This soft trim closes the joint between the rear cover of a massage chair's backrest and the hood round it, over the top and down both sides to 300 mm above the hip axis. With x from the middle and v up the back from that axis (mm), the cover's edge has its corners at (312,272), (308,520), (274,730), (182,814) and (0,823), and the hood's opening at (334,−100), (328,520), (292,740), (190,832) and (0,842), both mirrored and rounded with radii of 170 mm and more above v = 300. The hood's sides end at about v = 350; below that its opening has no edge. The cover's side wall, to which the trim is fixed, stands at least 10 mm high; no gap over 2 mm may show, hands brush along it when the chair is moved, and 2,000 are needed a year.

The joint is 18 to 20 mm wide and runs between two large plastic covers that never line up exactly, so the filler should be soft. I use foam moulded into its leather-like cover, parted at the seam.

In plan it is one inverted U. The inner edge follows the rear cover. The outer edge stays about 1 mm inside the hood's opening at the top and upper sides, and touches it lightly at the hood's two lower ends, where the foam gives way. The last 50 mm of each leg run on below the hood, held by the cover alone.

As drawn, that 1 mm is a fault: once the covers sit 1 mm further apart than drawn, the gap passes the 2 mm allowed, and soft foam cannot fill it. Before the trim is made, its outer edge must move out by 2 mm at the top and upper sides, so that it presses about 1 mm into the hood's edge.

The section is 12 mm high. It keeps nearly its full width over the first 4 mm, which are to close the joint, then draws in by 6 mm on each side toward the top. A hand therefore meets a sloping edge, and the piece leaves its mould freely.

The model, in CadQuery:

```python
"""Welt."""

import math
import cadquery as cq

PIPING = 2
WELT = [(0, 841, 900), (190, 831, 250), (291, 739, 250), (327, 520, 900), (331, 300, 5), (312, 300, 5), (308, 520, 900), (274, 730, 230), (182, 814, 230),
        (0, 823, 900)]


def outline(corners, z=0, inset=0):
    """The closed wire through rounded corners at height z, drawn in by inset. A radius that finds no room shrinks."""
    if sum(a[0] * b[1] - b[0] * a[1] for a, b in zip(corners, [*corners[1:], corners[0]])) < 0:
        corners = corners[::-1]
    count, points = len(corners), [cq.Vector(c[0], c[1], z) for c in corners]
    ways = [(points[(k + 1) % count] - points[k]).normalized() for k in range(count)]
    turns = [math.atan2(ways[k - 1].cross(ways[k]).z, ways[k - 1].dot(ways[k])) for k in range(count)]
    tans = [abs(math.tan(t / 2)) for t in turns]

    def fitted(places, radii):
        room = [0.97 * (places[(k + 1) % count] - places[k]).Length / max(radii[k] * tans[k] + radii[(k + 1) % count] * tans[(k + 1) % count], 1e-9)
                for k in range(count)]
        return [r * min(1, room[k - 1], room[k]) for k, r in enumerate(radii)]

    radii = fitted(points, [c[2] for c in corners])
    points = [p + cq.Vector(0, 0, 1).cross(ways[k - 1] + ways[k]) * (inset / (1 + math.cos(turns[k]))) for k, p in enumerate(points)]
    radii = fitted(points, [max(r - math.copysign(1, t) * inset, r / 4) for r, t in zip(radii, turns)])
    ends = [(p - ways[k - 1] * (radii[k] * tans[k]), p + ways[k] * (radii[k] * tans[k])) for k, p in enumerate(points)]
    edges = []
    for k, (start, end) in enumerate(ends):
        edges.append(cq.Edge.makeTangentArc(start, ways[k - 1], end))
        edges.append(cq.Edge.makeLine(end, ends[(k + 1) % count][0]))
    return cq.Wire.assembleEdges(edges)


def stack(corners, levels, ruled=False):
    """A loft through one outline at levels (z, inset)."""
    return cq.Solid.makeLoft([outline(corners, z, inset) for z, inset in levels], ruled)


def joined_up(half):
    """A symmetric U from one half that starts and ends on the middle line."""
    return [*half, *((-u, *rest) for u, *rest in reversed(half[1:-1]))]


result = cq.Workplane(obj=stack(joined_up(WELT), [(-PIPING, 0), (PIPING, 0.5), (7, 3), (10, 6)], ruled=True))
```
